This is the skeleton of a robot thumb, 150 a year; positions (s,n) in mm are along the thumb and toward its palm side, from its 5 mm swing shaft. It swings on two 6.5 bushes beside a 10.6 wide carrier with a fixed worm wheel, whose worm lies in the thumb along n -14.6, with a 4 mm bush seat at s -10.85 to -8.35 and an 11 mm bore ending at s 11.1; a motor flange there has M2 threads 9.1 to each side, reachable only from the root. Its motor lies beyond it on the worm's axis, 14 mm thick to s 31.1 and 12 mm to s 57.1. An 11 mm angle sensor sits on the swing shaft at one side (+y in the program), on a face 8.5 from the middle, with an M1.6 screw at (7.4,-7.4). A 10.5 mm actuator with a 3 wide rear eye on a 2.5 pin at (30.5,-2) bends the 8 wide tip link, which hinges on a 3 mm pin at (84.5,4), where a sensor lead winds at 4.5 radius. Skins up to 29 wide enclose it, with M1.6 screws on faces at (18.4,-4.3), ±11.1, (50,-13.5), ±8.8 and (55,-4.5), ±8; 30 N acts at s 95.

Swing shaft and worm must keep their 14.6 mm distance under load, so one milled piece of 7075 holds both.

At the root, a hub takes the bushes and a box below it takes the worm. The worm goes in through the 11 mm bore, which the motor's flange then closes. Lugs on both sides of the box let that flange's screws come from the root end, and the metal behind them is cut away for the heads.

Toward the tip the frame becomes two rails, 2.4 mm thick and 7.8 mm deep, with the actuator between them. Where the slot begins, 30 N x 60.5 mm bends them with about 37 MPa. The frame is bent hardest where it leaves the worm's box, at s 11.1: the wheel's room leaves two walls there, 2.75 mm thick and 7.8 mm deep, and 30 N x 83.9 mm gives about 45 MPa. That is about a tenth of the yield strength of 7075-T6.

The rails narrow to a fork 12 mm wide outside and 8.2 mm inside. Its eyes have a radius of 4.2 mm, so a 0.6 mm lead winds on them at 4.5 mm. Small bosses bring the angle sensor's screw and the skins' screws at s 18.4 and 50 out to their faces; those at s 55 sit on the rails themselves.

CAD program (CadQuery, mm):

```python
"""Thumb frame."""

import math
import cadquery as cq

TIP_JOINT = (84.5, 4)  # along and across the thumb from its swing axis
SLIP = 0.01
PRESS = 0.02
END_PLAY = 0.05
PIN = 3
LINK_PIN = 2.5
SHAFT = 5
LEAD_IN = 0.3
BUSH_SEAT, BUSH_LENGTH = 4, 2.5
SCREW_DEPTH = 4.5
STRUT_SLOT = 1.6
SLOT_ROOT = 1.56
MODULE = 0.8
TEETH = 25
WORM_D = 9.2
WHEEL_D = TEETH * MODULE
CENTRES = (WORM_D + WHEEL_D) / 2
WORM_SPAN = (-4.8, 5.6)
THRUST_BEARINGS = {"Far": (PIN, 8, 3.5), "Near": (SHAFT, 10, 4)}  # F3-8M and F5-10M: bore, outside, height
FAR_FACE = WORM_SPAN[0] - THRUST_BEARINGS["Far"][2] - END_PLAY
FAR_WALL = (FAR_FACE - BUSH_LENGTH, FAR_FACE)
MOTOR_WALL = (8.6, 11.1)
WORM_BORE = 11
SWING_EAR, SWING_HOLE, SWING_LUG = 9.1, 2.4, (6.1, 2)  # the swing motor's flange is screwed on from the thumb's root, where drill and driver reach; the lugs' rear face and half height
WHEEL_ROOM = 11.7
THUMB_HALF, THUMB_SLOT, THUMB_LUG, RAILS, THUMB_BUSH_SEAT = 8, 5.6, 11.1, (-7.3, 0.5), 6.5
TIP_FORK = (4.1, 6)
TIP_ANCHOR = (30.5, -2)
THUMB_SCREWS = {"cover": [(18.4, -4.3, THUMB_LUG), (50, -13.5, 8.8)], "shell": [(55, -4.5, THUMB_HALF)]}
SENSOR_EAR = 10.5
SENSOR_TURN = -45
SENSOR_Y = THUMB_HALF + 0.5
TOUCH_LEAD = 0.6
TOUCH_BEND = 7.5 * TOUCH_LEAD
LEAD_HUB = TOUCH_BEND - TOUCH_LEAD / 2  # radius of the fork's eyes, on which the lead winds


def belt(workplane, *rounds):
    """The outline that runs anticlockwise round circles (a, b, r); a negative r is a hollow, none a corner."""
    rounds = [(c[0], c[1], c[2] if len(c) > 2 else 0) for c in rounds]
    runs = []
    for (a, b, r), (c, d, s) in zip(rounds, rounds[1:] + rounds[:1]):
        way = math.atan2(d - b, c - a) + math.asin((r - s) / math.hypot(c - a, d - b))
        out = (math.sin(way), -math.cos(way))
        runs.append(((a + out[0] * r, b + out[1] * r), (c + out[0] * s, d + out[1] * s)))
    profile = workplane.moveTo(*runs[0][0])
    for (_, end), (following, _) in zip(runs, runs[1:] + runs[:1]):
        profile = profile.lineTo(*end)
        if math.dist(end, following) > 1e-6:
            profile = profile.tangentArcPoint(following, relative=False)
    return profile.close()


def block(x, y, z):
    """A box from its spans along x, y and z."""
    return cq.Workplane("XY").box(x[1] - x[0], y[1] - y[0], z[1] - z[0], centered=False).translate((x[0], y[0], z[0]))


def rod(x, z, d, y0, y1):
    """A cylinder along y."""
    return cq.Workplane("XZ", origin=(x, y1, z)).circle(d / 2).extrude(y1 - y0)


def polar(radius, angle, about=(0, 0)):
    return about[0] + radius * math.cos(math.radians(angle)), about[1] + radius * math.sin(math.radians(angle))


def reamed(mouth, end, d, both=False):
    """A hole along x or y for a pin, shaft or bush, with a lead-in at its mouth or at both ends."""
    way, r = cq.Vector(*end) - cq.Vector(*mouth), d / 2
    depth = way.Length
    far = [(r, depth - LEAD_IN), (r + LEAD_IN, depth)] if both else [(r, depth)]
    plane = cq.Plane(origin=mouth, xDir=(0, 0, 1), normal=cq.Vector(0, 0, 1).cross(way))
    return (
        cq.Workplane(plane)
        .polyline([(0, 0), (r + LEAD_IN, 0), (r, LEAD_IN), *far, (0, depth)])
        .close()
        .revolve(360, (0, 0), (0, 1))
    )


def sided(a, b):
    """A span on one side of the middle plane, and its mirror image."""
    return (a, b), (-b, -a)


def thumb_frame_side():
    """The thumb's frame from the side: hub, worm box, rails with an ear for the cover, and the tip's eye."""
    (low, high), ear, keel = RAILS, THUMB_SCREWS["cover"][1][:2], -CENTRES - WORM_BORE / 2 - 1.4
    return belt(
        cq.Workplane("XZ", origin=(0, THUMB_HALF, 0)),
        (0, 0, 6),
        (FAR_WALL[0], -8),
        (FAR_WALL[0], -CENTRES - 3.2),
        (MOTOR_WALL[0] - 5, -CENTRES - 3.2),
        (MOTOR_WALL[0], keel),
        (MOTOR_WALL[1], keel),
        (MOTOR_WALL[1], low),
        (ear[0] - 4.6, low - 2.1, -2.1),
        (*ear, 2.3),
        (ear[0] + 4.6, low - 2.1, -2.1),
        (73.7, low + LEAD_HUB, LEAD_HUB),
        (*TIP_JOINT, LEAD_HUB),
        (73.5, high + 4, -4),
        (12, high + 4, -4),
    ).extrude(2 * THUMB_HALF)


def thumb_frame_plan():
    wide, narrow = THUMB_HALF, TIP_FORK[1]
    return (
        cq.Workplane("XY", origin=(0, 0, -30))
        .polyline([(-12, -wide), (68, -wide), (73.5, -narrow), (92, -narrow), (92, narrow), (73.5, narrow), (68, wide), (-12, wide)])
        .close()
        .extrude(50)
        .edges(cq.selectors.BoxSelector((73, -7, -31), (74, 7, 21)))
        .fillet(4)
    )


low, (s, n), worm, sensor_screw = RAILS[0], TIP_ANCHOR, -CENTRES, polar(SENSOR_EAR, SENSOR_TURN)
slot, fork = (-THUMB_SLOT, THUMB_SLOT), (-TIP_FORK[0], TIP_FORK[0])

frame = thumb_frame_side().intersect(thumb_frame_plan())
frame = frame.union(block((SWING_LUG[0], MOTOR_WALL[1]), (-THUMB_LUG, THUMB_LUG), (worm - SWING_LUG[1], worm + SWING_LUG[1])))  # lugs for the swing flange
for span in sided(SWING_EAR - 2, THUMB_HALF):  # room for their screws' heads
    frame = frame.cut(block((-20, SWING_LUG[0]), span, (-30, worm + SWING_LUG[1] + 2.1)).edges("|Y").fillet(2.1))
for x, z, face in THUMB_SCREWS["cover"]:
    frame = frame.union(rod(x, z, 4.6, -face, face))
frame = frame.union(rod(*sensor_screw, 3.6, THUMB_HALF, SENSOR_Y))
for way in (-1, 1):
    frame = frame.cut(
        cq.Workplane("YZ", origin=(-12, 0, 0)).polyline([(way * 9, -11.5), (way * 9, -21), (way * 2, -21)]).close().extrude(10)
    )
for span in sided(THUMB_SLOT + 1, THUMB_HALF):  # the keel's corners clear the cover
    frame = frame.cut(block((0, MOTOR_WALL[1]), span, (-30, worm - WORM_BORE / 2)))
frame = (
    frame.cut(block((FAR_WALL[1], MOTOR_WALL[0]), slot, (-30, 20)).edges("|Z").fillet(1.6))
    .cut(block((-20, 0), slot, (-9.9, 20)))
    .cut(block((0, WHEEL_ROOM), slot, (-7.6, 20)).edges("|Z").fillet(1.6))
    .cut(block((MOTOR_WALL[1], 74), (-6.2, 6.2), (-30, low)))
)
# Room for the tip's actuator: its rear eye, its body and its rod.
frame = (
    frame.cut(block((s - 4.5, s + 9), (-STRUT_SLOT, STRUT_SLOT), (n - 3.5, 20)).edges("|Z").fillet(SLOT_ROOT))
    .cut(block((s + 4, 69.8), slot, (-30, 20)).edges("|Z").fillet(1.6))
    .cut(block((60, 100), fork, (-5.2, 20)))
    .cut(block((74, 100), fork, (-30, 20)).edges("|Z").fillet(1.6))
)
frame = (
    frame.cut(reamed((MOTOR_WALL[1], 0, worm), (WORM_SPAN[1], 0, worm), WORM_BORE + SLIP))
    .cut(reamed((FAR_WALL[0], 0, worm), (FAR_WALL[1], 0, worm), BUSH_SEAT))
    .cut(
        cq.Workplane("YZ", origin=(SWING_LUG[0], 0, worm))
        .pushPoints([(-SWING_EAR, 0), (SWING_EAR, 0)])
        .circle(SWING_HOLE / 2)
        .extrude(MOTOR_WALL[1] - SWING_LUG[0])
    )
    .cut(reamed((0, THUMB_HALF, 0), (0, -THUMB_HALF, 0), THUMB_BUSH_SEAT, both=True))
    .cut(reamed((s, THUMB_HALF, n), (s, -THUMB_HALF, n), LINK_PIN - PRESS))
    .cut(reamed((TIP_JOINT[0], TIP_FORK[1], TIP_JOINT[1]), (TIP_JOINT[0], -TIP_FORK[1], TIP_JOINT[1]), PIN - PRESS))
)
for x, z, face in THUMB_SCREWS["cover"] + THUMB_SCREWS["shell"]:
    for span in sided(face - SCREW_DEPTH, face):
        frame = frame.cut(rod(x, z, 1.6, *span))
frame = frame.cut(rod(*sensor_screw, 1.6, SENSOR_Y - SCREW_DEPTH, SENSOR_Y))

result = frame
```
